Between two drawers of a wardrobe chest lies a rail, at the front and again at the rear. With two such levels that makes four a case, 1,200 a year.

It spans 394 from a post to an upright. Both have mortises 19 deep and 6.2 wide, centred in a 19 thickness. Height is measured down from the upper edge, on which the drawer slides; the opening below begins at 39, and the mortises run from 6.9 to 32.1.

Runners 19 wide butt against the inner face at both ends, with tongues 12 thick and 5.5 long, 13.5 down. A 19 guide at mid-length has the same tongue, is solid up to the datum, and drops in from above.

The worst load is a hand leaning on an open, full drawer: 670 N down, through the drawer's sides, close to the rail's ends.

With the load so near the ends, shear in the tenons decides. Each takes 335 N on 6 × 25, so the peak is 1.5 × 335 / 150 = 3.4 MPa. Cedar stands about 7, so it will do, and the tenon keeps all the height that 7 shoulders leave in a 39 rail.

The groove for the tongues is 12.2 wide and 6 deep, in the middle of the inner face. It runs from shoulder to shoulder, so one straight pass cuts it and both runners can be pushed hard against the uprights. It stops 0.5 short of the tenon's plane.

A notch 19.2 wide opens the groove upward at mid-length. It lets the guide drop in and fixes its place. The rail is symmetrical end to end, so one pattern serves front and rear. Its running edge is waxed.

CAD program (CadQuery, mm):

```python
"""Drawer rail. Its lower edge lies on z = 0 and its running edge, the brief's datum, on z = 39; its inner face is y = 19."""

import cadquery as cq

BOARD = 19
THICK_PLY = 12
FIT = 0.2  # room for glue in mortises and grooves
TENON, TENON_L, SETBACK = 6, 18, 7
LEDGE, HOUSING = 13.5, 6  # the rail is grooved for the tongues of runners and guide
WIDTH = 914
POST = 45
STILE = 36
INNER = WIDTH / 2 - POST
BAY_W = INNER - STILE / 2
DRAWER_RAIL_H = 2 * LEDGE + THICK_PLY


def about(middle, size):
    return middle - size / 2, middle + size / 2


def block(xs, ys, zs):
    """The box between these limits."""
    return cq.Workplane("XY", origin=(xs[0], ys[0], zs[0])).box(
        xs[1] - xs[0], ys[1] - ys[0], zs[1] - zs[0], centered=False
    )


def rail(length, width):
    """A board between two shoulders, with a tenon on each end."""
    board = block(about(0, length), (0, BOARD), (0, width))
    tenons = block(about(0, length + 2 * TENON_L), about(BOARD / 2, TENON), (SETBACK, width - SETBACK))
    return board.union(tenons)


def housing(xs, width):
    """The groove in the rail's inner face for the tongues of runners and guide."""
    return block(xs, (BOARD - HOUSING, BOARD), about(width - LEDGE - THICK_PLY / 2, THICK_PLY + FIT))


def guide_notch(x, width):
    """Opens the groove to the rail's upper edge, and places the guide."""
    return block(about(x, BOARD + FIT), (BOARD - HOUSING, BOARD), (width - LEDGE - THICK_PLY, width))


def sill_rail(length, width):
    """Its inner face is grooved from shoulder to shoulder."""
    return rail(length, width).cut(housing(about(0, length), width))


result = sill_rail(BAY_W, DRAWER_RAIL_H).cut(guide_notch(0, DRAWER_RAIL_H))
```
